A rotating radar hangs crosswise under the rear of a spraying drone and needs a closed cover that its beam can pass. Distances run along the radar's axis from the rim of its plastic base. The rim is a flat ring from 107 to 112.8 mm in diameter, inside which a 2 mm high spigot stands up; the cover is to be welded there for good. The antenna turns in a space 94 mm in diameter, from 6 to 112 mm. At the far end a plate 4.4 mm thick, its near face at 123 mm, has a hole of 16.3 mm on the axis and must steady the cover. Expect sun, mud, fertiliser mist and a hose. 30,000 a year.

The beam must get out and water must stay out, so the cover is a plain cup with no screws and no openings. ASA stands sun, carries no metal or glass to disturb the radar, and welds to a base of the same plastic.

The cup is 111.2 mm across at its rim and 122 mm long, with a wall of 2 mm throughout. It tapers by 0.7 degrees to leave the mould. At its narrow end there are still more than 5 mm beside the antenna and 8 mm beyond it. The far edge is rounded at 6 mm outside and 4 mm inside, which keeps the wall even.

Hung from the base alone, the cup would shake on its weld. A hollow stub on its closed end, 16.3 mm at the root and slightly tapered, passes through the plate's hole with about 0.15 mm of play. It sticks out some 4.6 mm beyond the plate, so it can't slip out.

The model, in CadQuery:

```python
"""Rear radome."""

import math
import cadquery as cq

DRAFT = 1
RADAR_D = 110
RADOME_L = 122


def prism(d, a, b, draft=DRAFT):
    """A disc of diameter d, drawn along Z from a to b; it narrows toward b by the draft."""
    top = d / 2 - (b - a) * math.tan(math.radians(draft))
    return cq.Workplane(obj=cq.Solid.makeCone(d / 2, top, b - a, cq.Vector(0, 0, a)))


stub = 10

r = RADAR_D / 2


def shell(inset):
    body = prism(2 * (r + 0.6 - inset), 0, RADOME_L - inset, draft=0.7)
    return body.faces(">Z").edges().fillet(6 - inset)


dome = shell(0).cut(shell(2))
if stub:
    dome = dome.union(prism(16.3, RADOME_L - 1, RADOME_L + stub))
    dome = dome.cut(prism(12.3, RADOME_L - 3, RADOME_L + stub - 2))

result = dome
```
